A small servo moves a robot's finger by a sprung push rod, and this part joins the servo's horn to that rod. The horn is an acetal arm 3 mm thick with a 3 mm hole, in which the part must turn freely and stay put. The rod crosses above the horn and tilts a little, about 2° either way, as the finger moves. It carries a sleeve 3 mm across and 2 mm long, its ends chamfered by 0.25 mm, with a 5 mm washer against each end and a spring 4.8 mm across behind each washer. The part must catch the washers but let the sleeve slide, so that a spring yields, by up to 11.5 mm, when the finger is blocked, with a push that reaches 4.8 N, and all slides back afterwards. Five digits on ten hands make 50 a year.

The part needs a pin for the horn and a crosswise eye for the rod. Brass turns cleanly and runs well in acetal, so both are made in C360 bar: the pin by turning, the eye by drilling.

The body is 8 mm across and 7 mm high. Its eye is 3.2 mm, so the sleeve passes with room to tilt. From each side a 5.3 mm cup leads the washer and spring inward to a web 1.9 mm thick. The sleeve is 2 mm long, so the washers rest on the sleeve with 0.1 mm of play, and the web lifts one off only when the push exceeds that spring's preload. When a spring yields by more than about 3 mm, the other washer leaves its cup. On its way back it could catch on a square mouth, which would give it 0.15 mm of room all round, while the rod's play and tilt can carry it 0.5 mm off centre. So each cup's mouth has a 90° countersink, 6.1 mm across, which gives it 0.55 mm. This cuts the mouth above and below; at the sides the round body falls away, and the cup's slanting edge leads the washer in. The sleeve leaves the eye too, after about 2 mm, but finds its way back: its chamfer gives it 0.35 mm of room all round, and the washers in their cups hold it within 0.25 mm of the middle.

The pin is 2.97 mm across, with a groove for a 2.3 mm E-clip under the horn. A push of 4.8 N, 5 mm above the middle of the horn, loads the hole's edges with about 6 MPa, which acetal bears.

The model, in CadQuery:

```python
"""Swivel."""

import cadquery as cq

PIVOT_D = 3
PIVOT_PLAY = 0.1
ARM_T = 3
SWIVEL_D, SWIVEL_H, SWIVEL_EYE_Z = 8, 7, 3.5
SWIVEL_EYE, SWIVEL_CUP, SWIVEL_WEB = 3.2, 5.3, 1.9
SWIVEL_MOUTH = 6.1
CLIP_GROOVE = 2.3
CLIP_T = 0.6
PIN_END = 0.8


def swivel_profile():
    """From its shoulder; the pin below runs in the horn and is grooved for a clip."""
    r, pin, groove = SWIVEL_D / 2, PIVOT_D / 2 - 0.015, CLIP_GROOVE / 2
    top = -ARM_T - PIVOT_PLAY / 2
    low = top - CLIP_T - 0.05
    end = low - PIN_END
    return [(0, end), (pin - 0.3, end), (pin, end + 0.3), (pin, low), (groove, low), (groove, top), (pin, top), (pin, 0), (r - 0.3, 0), (r, 0.3), (r, SWIVEL_H - 0.3), (r - 0.3, SWIVEL_H), (0, SWIVEL_H)]


swivel = cq.Workplane("XZ").polyline(swivel_profile()).close().revolve(360, (0, 0, 0), (0, 1, 0))

# the rod's sleeve passes through, and the washers don't
eye = cq.Workplane("YZ", origin=(0, 0, SWIVEL_EYE_Z)).circle(SWIVEL_EYE / 2).extrude(SWIVEL_D, both=True)

# a 90 degree countersink leads a washer back in
cup = (
    cq.Workplane("XY", origin=(0, 0, SWIVEL_EYE_Z))
    .polyline([
        (SWIVEL_WEB / 2, 0),
        (SWIVEL_WEB / 2, SWIVEL_CUP / 2),
        (SWIVEL_D / 2 - (SWIVEL_MOUTH - SWIVEL_CUP) / 2, SWIVEL_CUP / 2),
        (SWIVEL_D / 2 + 1, SWIVEL_MOUTH / 2 + 1),
        (SWIVEL_D / 2 + 1, 0),
    ])
    .close()
    .revolve(360, (0, 0, 0), (1, 0, 0))
)

result = swivel.cut(eye).cut(cup).cut(cup.mirror("YZ"))
```
